A hollow trunnion is screwed into the side of a robot's tilting housing and presses on a taper roller bearing. How deep it sits decides the bearing's preload. This part fills the gap under it and is chosen at assembly.

From the trunnion's axis:

- the housing's recess is 100 mm across, with a flat floor and a 50 mm hole in the middle;
- the trunnion's end face is 94.5 mm across outside and has a 56 mm bore, through which a cable runs;
- six M8 screws on an 80 mm circle pass through the joint and clamp with up to 32 kN each.

The gap is 1 mm nominally and varies by 0.3 mm either way between robots. Faces must stay parallel, and the part must not settle or rust over the robot's life. One is fitted to each of 1,500 robots a year.

Preload depends on thickness alone, so thickness shouldn't depend on machining. Rolled shim stock comes flat, parallel and in fine grades; the laser only cuts the outline. The fitter measures the gap and picks from a set of 0.7 to 1.3 mm, with 1 mm as the nominal piece.

A single ring with screw holes can't slip out of place or be left out at one screw, as loose washers could. It is 94 mm across, just inside the trunnion's end face, so it supports nearly all of it. The 58 mm opening stays 1 mm outside the bore all round and away from the cable. Six 9 mm holes pass the M8 screws and leave 2.5 mm of metal outside them.

The screws' 6 × 32 kN spread over about 3,900 mm², or 49 MPa, far too little to make stainless 304 settle. It also needs no coating, which would add to the thickness.

CAD program (CadQuery, mm):

```python
"""Trunnion shim."""

import cadquery as cq

CLEAR = {3: 3.4, 4: 4.5, 5: 5.5, 6: 6.6, 8: 9, 10: 11, 12: 13.5, 16: 17.5}
SHIM_THICK = 1

result = (
    cq.Workplane("XY")
    .circle(94 / 2)
    .circle(58 / 2)
    .extrude(SHIM_THICK)
    .cut(
        cq.Workplane("XY")
        .polarArray(80 / 2, 30, 360, 6)
        .circle(CLEAR[8] / 2)
        .extrude(SHIM_THICK)
    )
)
```
